The bell is the turning top of a drone motor. It joins magnet ring, shaft and propeller. Heights are measured from the motor's mounting face, along its axis z.

Requirements:
- Shaft: 8.004 mm, pressed in; its 12 mm head rests on the bell's top at z = 28.
- Upper bearing: top at z = 21. Only its inner ring, 10.6 mm outside, may be touched.
- The stator's coils also end at z = 21.
- Magnet ring: 64.6 mm bore, 67 mm outside, top at z = 24.
- Propeller hub: seated at z = 28 and held by two M3 screws at (0, ±9.5), which reach 4 mm below the seat. Its two pivot screws end at z = 25, at (±22, 0).
- Loads: 51 N upward and 1.3 N m at 5,200 rpm.
- The coils need cooling air.
- 72 a year, each balanced with its shaft and magnets.

At 5,200 rpm, run-out matters most. I turn the bell from 6061, with its bore and the magnet spigot in one chucking, so they share an axis.

The bore is 7.975 mm, a press fit of 0.029 mm on the shaft. Thrust lifts the bell against the shaft's head, so the press fit doesn't have to hold it. Torque goes from magnets to propeller through the bell itself.

The disc is 3.5 mm thick and clears the coils by 1 mm. A boss 10.4 mm across reaches down to the bearing's inner ring alone. A 64.56 mm spigot enters the magnet ring, with 0.02 mm a side for adhesive, and the rim above rests on the ring's end.

Eight 10 mm vents lie on radius 22, with webs of nearly 7 mm between them. Two of them also give room to the propeller's pivot screws. The middle rises to z = 28 as a 26 mm hub, which makes the M3 threads 6 mm deep.

The model, in OpenSCAD:

```openscad
// Motor bell.

$fn = 192;

M3 = 3;
LEAD_IN = 0.4;
MOTOR_D = 67;
BASE_TOP = 21;
BEARING_BORE = 8;
RING_BORE = 64.6;
RING_TOP = 24;
BELL_DISC = 25.5;
BELL_TOP = 28;
BELL_HUB_D = 26;
BELL_VENTS = 8;
BELL_VENT_D = 10;
BELL_VENT_R = 22;
SHAFT_PRESS = 0.025;
SLIP = 0.02;  // a side, off each pilot and bonded seat
BELL_SPIGOT_R = RING_BORE / 2 - SLIP;
BELL_BOSS_R = 5.2;
BELL_UNDER = BASE_TOP + 1;
PROP_SCREW_R = 9.5;
eps = 0.01;

module hole(d) {
    translate([0, 0, BASE_TOP - eps])
        cylinder(d = d, h = BELL_TOP - BASE_TOP + 2 * eps);
}

module bell_body() {
    bore = (BEARING_BORE - SHAFT_PRESS) / 2;
    spigot = BELL_SPIGOT_R;
    r = MOTOR_D / 2;
    under = BELL_UNDER;

    rotate_extrude()
        polygon([
            [bore, BASE_TOP],
            [BELL_BOSS_R, BASE_TOP],
            [BELL_BOSS_R, under],
            [spigot - LEAD_IN, under],
            [spigot, under + LEAD_IN],
            [spigot, RING_TOP],
            [r, RING_TOP],
            [r, BELL_DISC - 1],
            [r - 1, BELL_DISC],
            [BELL_HUB_D / 2, BELL_DISC],
            [BELL_HUB_D / 2, BELL_TOP],
            [bore + LEAD_IN, BELL_TOP],
            [bore, BELL_TOP - LEAD_IN]
        ]);
}

module bell() {
    difference() {
        bell_body();

        for (k = [0 : BELL_VENTS - 1])
            rotate([0, 0, 360 * k / BELL_VENTS])
                translate([BELL_VENT_R, 0, 0])
                    hole(BELL_VENT_D);

        for (y = [-PROP_SCREW_R, PROP_SCREW_R])
            translate([0, y, 0])
                hole(M3);
    }
}

bell();
```
